Rear end shield of a servo motor. Datum: its joint with the housing, rearward positive; x right, y up and angles as seen from the rear.
- Housing in front and cover behind (joint at 8.5 mm): 48 H7 seats, 7.5 mm deep in front and 5.5 mm behind, each with a 45 × 1.5 O-ring. One 2 mm dowel at (9, −24.8) clocks both.
- Bearing 8 × 22 × 7 at −4.5 to 2.5 mm, free to slide, 39 N radial. A 40 N spring, 21.6 mm across and 3.5 mm long, sits behind it.
- M3 bolts arrive unseen from the front at (±13.5, 23.5) and (±23.5, −13.5), ending at 7 mm. Cover screws enter 6.5 mm from behind at (±24.6, 14.5) and (±14.5, −24.6).
- Encoder plate: two M2.5 × 5 screws at (±20.5, 0), plane at 13.5 mm.
- Passages: 8 mm shaft to the encoder, ending at 10 mm; tangential 9.6 × 2.6 mm header, radius 19.6, 210°; soft lead plug, 5.6 mm tapering to 5.2, radius 17.3, 255°. Earth screw M3, radius 16, 285°.
- Outline: the housing's, 54.8 mm across, with a channel at each corner for the motor's M5 mounting screws at (±22.3, ±22.3).
- 5,000 a year.

So many openings in one plate call for a die casting, here A380, which forms the pockets, header window and plug hole without milling.

The front spigot and the 22.01 mm bearing seat are turned in one clamping, so the bearing runs true to the housing. The seat continues 3.5 mm past the bearing for the spring and ends on a 2.5 mm floor.

Six ribs join the hub to the spigot. Between them a 4.5 mm floor remains, enough for the earth screw's thread. The header window has 0.25 mm of play at its narrowest and widens both ways, so the die can part there. The plug hole narrows rearward and squeezes the plug.

The long bolts cannot be seen as they arrive, so each thread begins in a 4 mm funnel. About 6 mm of full engagement remains, two diameters in aluminium. Two bosses rise to the encoder's plane.

The model, in build123d:

```python
"""Bearing carrier. z runs rearward from the motor's mounting face, so the joint with the housing is at z = 121."""

from functools import cache
from math import cos, radians, sin, tan
from build123d import *

UP = (Align.CENTER, Align.CENTER, Align.MIN)
DRAFT, CORE_DRAFT, CAST_R = 1, 2.5, 1  # die castings: outside, on cores, inside corners
LEAD_IN, EDGE_BREAK, FACE_STOCK = 0.5, 0.3, 0.5
M25 = 2.5
M3 = 3
PITCH = {M25: 0.45, M3: 0.5}
HOUSING_END = 121
CARRIER_END = 129.5
BODY_W, TOP_W, CHANNEL_R, EDGE_R = 54.8, 34.6, 4.2, 0.6
SIDE_GROOVE, SIDE_GROOVE_R = [(0, 4.2), (1.9, 5.8), (2.8, 10), (0, 12)], 2  # depth, height above the axis
TIE_NEAR = 13.5
TIE_FAR = 23.5
TIE_BOLTS = [(-TIE_NEAR, TIE_FAR), (TIE_NEAR, TIE_FAR), (TIE_FAR, -TIE_NEAR), (-TIE_FAR, -TIE_NEAR)]
LUG_NEAR = 14.5
LUG_FAR = 24.6
COVER_SCREWS = [(-LUG_FAR, LUG_NEAR), (LUG_FAR, LUG_NEAR), (LUG_NEAR, -LUG_FAR), (-LUG_NEAR, -LUG_FAR)]
SEAT_D = 48
SPIGOT_D = 47.98
SPIGOT_L = 5
SPIGOT_BORE = 42.4
GROOVE_W = 2
GROOVE_H = 1.15
GROOVE_AT = 2.5
DOWEL_D = 2
DOWEL_AT = (9, -24.8)
TIE_MOUTH_D = 4
REAR_OD = 22
REAR_W = 7
REAR_Z = 116.5
REAR_SEAT = REAR_OD + 0.01
RIB_T = 2
POCKET_R = 2
CARRIER_BORE, CARRIER_HUB_D, CARRIER_FLOOR, CARRIER_RIBS = 14, 28, 125, 6
WAVE_ROOM = 3.5
SENSOR_ANGLE = 255
HEADER_ANGLE = 210
HEADER_X = 19.6
HEADER_T = 2.6
HEADER_PITCH = 3.5
WINDOW_PLAY = 0.25
GROMMET_R = 17.3
GROMMET_HOLE_D = 5.2
SPRING_PLATE_Z = CARRIER_END + SPIGOT_L
SPRING_PLATE_PITCH = 41
SPRING_BOSS_D = 6
SPRING_TAP_L, SPRING_DRILL_L = 5.6, 7
EARTH_R = 16
EARTH_ANGLE = 285


def polar(r, angle):
    return r * cos(radians(angle)), r * sin(radians(angle))


def turned(points):
    """The half section (r, z) of a round piece."""
    with BuildSketch(Plane.XZ) as section:
        Polygon(*points, align=None)
    return section.sketch


def ring(outside, bore, z0, z1):
    with BuildPart() as tube:
        with BuildSketch(Plane.XY.offset(z0)):
            Circle(outside / 2)
            if bore:
                Circle(bore / 2, mode=Mode.SUBTRACT)
        extrude(amount=z1 - z0)
    return tube.part


def bore(d, mouth, floor, lead=LEAD_IN):
    """What a bore with a lead-in chamfer takes away."""
    inward = lead if floor > mouth else -lead
    with BuildPart() as room:
        revolve(turned([(0, mouth), (d / 2 + lead, mouth), (d / 2, mouth + inward), (d / 2, floor), (0, floor)]), Axis.Z)
    return room.part


def tapped(d, tap_l, drill_l):
    """A blind tapped hole from z = 0 downward, with the point of its 140 degree drill."""
    r = (d - PITCH[d]) / 2
    with BuildPart() as room:
        revolve(turned([(0, 0), (d / 2, 0), (d / 2, -tap_l), (r, -tap_l), (r, -drill_l), (0, -drill_l - r * tan(radians(20)))]), Axis.Z)
    return room.part


def drafted(outline, z0, z1, angle=DRAFT, end_r=0):
    """A prism that has the outline at z0 and narrows toward z1, where its edge may be rounded."""
    with BuildPart() as prism:
        with BuildSketch(Plane.XY.offset(z0)):
            add(outline)
        extrude(amount=z1 - z0, dir=(0, 0, 1))
        walls = prism.faces().filter_by(Plane.XY, reverse=True)
        draft(walls, Plane((0, 0, z0), z_dir=(0, 0, z1 - z0)), angle)
        if end_r:
            fillet(prism.faces().sort_by(Axis.Z)[-1 if z1 > z0 else 0].edges(), end_r)
    return prism.part


def spigot(root, end):
    """A centring spigot with its O-ring groove and lead-in."""
    way, r = (1 if end > root else -1), SPIGOT_D / 2
    near, far = (root + way * (GROOVE_AT + side * GROOVE_W / 2) for side in (-1, 1))
    floor = SEAT_D / 2 - GROOVE_H
    with BuildPart() as part:
        revolve(turned([(0, root), (r, root), (r, near), (floor, near), (floor, far), (r, far),
                        (r, end - way * LEAD_IN), (r - LEAD_IN, end), (0, end)]), Axis.Z)
    return part.part


def cored_pockets(hub_d, ribs, first, mouth, floor):
    """The rooms between the ribs of an end shield, the first of them about that angle."""
    with BuildSketch() as outline:
        Circle(SPIGOT_BORE / 2)
        Circle(hub_d / 2, mode=Mode.SUBTRACT)
        for side in (-1, 1):
            inward = polar(1, side * (180 / ribs - 90))
            split(bisect_by=Plane((0, 0, 0), z_dir=(*inward, 0)).offset(RIB_T / 2))
        fillet(outline.vertices(), POCKET_R)
    pocket = drafted(outline.sketch, mouth, floor, CORE_DRAFT, CAST_R)
    with BuildPart() as pockets:
        with PolarLocations(0, ribs, first):
            add(pocket)
    return pockets.part


@cache
def body_outline():
    """Flat top and bottom, three ribs a side, and a channel at each corner for the motor's mounting screws."""
    half, top = BODY_W / 2, TOP_W / 2
    quarter = [(half - depth, y, SIDE_GROOVE_R if depth else EDGE_R) for depth, y in SIDE_GROOVE]
    quarter += [(half, top, EDGE_R), (top, top, CHANNEL_R), (top, half, EDGE_R)]
    upper = quarter + [(-x, y, r) for x, y, r in reversed(quarter)]
    corners = upper + [(-x, -y, r) for x, y, r in upper]  # underside
    with BuildSketch() as outline:
        Polygon(*[(x, y) for x, y, _ in corners], align=None)
        for radius in (EDGE_R, SIDE_GROOVE_R, CHANNEL_R):
            fillet([v for v in outline.vertices() if any(r == radius and abs(v.X - x) + abs(v.Y - y) < 0.001 for x, y, r in corners)], radius)
    return outline.sketch


SPRING_SCREWS = [(side * SPRING_PLATE_PITCH / 2, 0) for side in (-1, 1)]
GROMMET_AT = polar(GROMMET_R, SENSOR_ANGLE)
EARTH_AT = polar(EARTH_R, EARTH_ANGLE)


def header_outline(play=0):
    with BuildSketch() as outline:
        with Locations((HEADER_X, 0)):
            SlotCenterToCenter(2 * HEADER_PITCH, HEADER_T + 2 * play, rotation=90)
    return outline.sketch


def header_window(end):
    """The header's way through the carrier, which widens from the floor of the pockets toward that end."""
    return Rot(0, 0, HEADER_ANGLE) * drafted(header_outline(WINDOW_PLAY), CARRIER_FLOOR, end, -2)


def carrier_rooms():
    """What the die leaves open: pockets in front, ways for header and grommet, and a recess behind with two bosses for the encoder's spring plate."""
    front, back = HOUSING_END - SPIGOT_L - FACE_STOCK, SPRING_PLATE_Z + FACE_STOCK
    with BuildSketch() as recess:
        Circle(SPIGOT_BORE / 2)
        with Locations(*SPRING_SCREWS):
            Circle(SPRING_BOSS_D / 2, mode=Mode.SUBTRACT)
        fillet(recess.vertices().filter_by(lambda v: abs(v.Y) > 1), 2 * CAST_R)
    with BuildSketch() as grommet_hole:
        with Locations(GROMMET_AT):
            Circle(GROMMET_HOLE_D / 2)
    with BuildPart() as rooms:
        add(cored_pockets(CARRIER_HUB_D, CARRIER_RIBS, HEADER_ANGLE, front, CARRIER_FLOOR))
        add([header_window(front), header_window(back)])
        add(drafted(grommet_hole.sketch, CARRIER_FLOOR - CAST_R, CARRIER_END + CAST_R, CORE_DRAFT))
        add(drafted(recess.sketch, back, CARRIER_END, CORE_DRAFT, CAST_R))
    return rooms.part


front = HOUSING_END - SPIGOT_L
with BuildPart() as carrier:
    add(drafted(body_outline(), HOUSING_END, CARRIER_END))
    add(spigot(HOUSING_END, front))
    add(spigot(CARRIER_END, SPRING_PLATE_Z))
    add(carrier_rooms(), mode=Mode.SUBTRACT)
    add(bore(REAR_SEAT, front, REAR_Z + REAR_W + WAVE_ROOM), mode=Mode.SUBTRACT)
    add(ring(CARRIER_BORE, 0, front, SPRING_PLATE_Z), mode=Mode.SUBTRACT)
    with Locations(*[(x, y, HOUSING_END) for x, y in (*TIE_BOLTS, *COVER_SCREWS, EARTH_AT)]):
        Cylinder(M3 / 2, CARRIER_END - HOUSING_END, align=UP, mode=Mode.SUBTRACT)
    with Locations(*[(x, y, HOUSING_END) for x, y in TIE_BOLTS]):
        Cone(TIE_MOUTH_D / 2, 0, TIE_MOUTH_D / 2, align=UP, mode=Mode.SUBTRACT)
    add(Pos(*DOWEL_AT) * bore(DOWEL_D, CARRIER_END, HOUSING_END, EDGE_BREAK), mode=Mode.SUBTRACT)
    hole = tapped(M25, SPRING_TAP_L, SPRING_DRILL_L)
    with Locations(*[(x, y, SPRING_PLATE_Z) for x, y in SPRING_SCREWS]):
        add(hole, mode=Mode.SUBTRACT)

result = carrier.part
```
